A gas tube connects to a brass bulkhead union in a cabinet's rear panel. When the outer tube nut is tightened, the union must not turn with it, or the pipework inside would loosen.

- Datum: the panel's outer face and the union's axis. The panel is 3 mm aluminium.
- The union's hexagon rests on the datum. It is 15.9 mm across flats and 5.5 mm high.
- The tube nut begins 7.5 mm out from the panel. Part of the hexagon should stay free for a spanner.
- One M3 thread is tapped in the panel, 16 mm to the side of the axis, level with it and in line with a corner of the hexagon.
- The cabinet's lid overhangs 28 mm above the axis.
- Turning load: allow 10 N m.
- The part must come off from outside once the tube nut is undone.
- Indoor air, visible place. 40 needed each year.

One screw is enough to stop rotation if the plate grips the whole hexagon, so this is a flat plate with a hexagonal hole and a tail to the screw.

The hole is 16.2 mm across flats. Paint takes about 0.06 mm of the 0.3 mm of play; even unpainted, the union can turn only some 2 degrees either way before its corners bind. The plate is 2 mm thick, which leaves 3.5 mm of the hexagon for a spanner.

At 16 mm from the axis, 10 N m puts 10,000/16 = 625 N on the screw. It presses on the edge of its hole with 625/(3 × 2) = 104 MPa, which mild steel bears at this thickness.

Round the hexagon the plate has a radius of 13.5 mm, so about 4 mm of metal remains at the corners. It tapers along tangents to a 6.5 mm radius round the 3.4 mm screw hole. The outline is free for a laser, and no bend is needed. DC01 rusts when bare, hence the paint.

CAD program (FreeCAD, mm):

```python
"""Small retainer."""

import math
import FreeCAD as App
import Part
from FreeCAD import Vector

RETAINER_T = 2
SMALL_RETAINER = (13.5, 16, 6.5)
CLEAR = {3: 3.4, 4: 4.5, 5: 5.5, 8: 9}


def retainer(radius, reach, tip):
    lean = math.asin((radius - tip) / reach)
    s, c = math.sin(lean), math.cos(lean)
    a = Vector(radius * s, -radius * c, 0)
    b = Vector(reach + tip * s, -tip * c, 0)
    d = Vector(reach + tip * s, tip * c, 0)
    e = Vector(radius * s, radius * c, 0)
    outline = Part.Wire([
        Part.LineSegment(a, b).toShape(),
        Part.Arc(b, Vector(reach + tip, 0, 0), d).toShape(),
        Part.LineSegment(d, e).toShape(),
        Part.Arc(e, Vector(-radius, 0, 0), a).toShape(),
    ])
    plate = Part.Face(outline).extrude(Vector(0, 0, RETAINER_T))  # its hexagon keeps the union from turning

    hole = Part.makeCylinder(CLEAR[3] / 2, RETAINER_T + 2, Vector(reach, 0, -1))
    corner = 8.1 / math.cos(math.radians(30))
    points = [
        Vector(corner * math.cos(math.radians(60 * i)), corner * math.sin(math.radians(60 * i)), -1)
        for i in range(6)
    ]
    hexagon = Part.Face(Part.makePolygon(points + points[:1])).extrude(Vector(0, 0, RETAINER_T + 2))
    return plate.cut(hole).cut(hexagon)


def make_small_retainer():
    return retainer(*SMALL_RETAINER)


result = make_small_retainer()
Part.show(result)
```
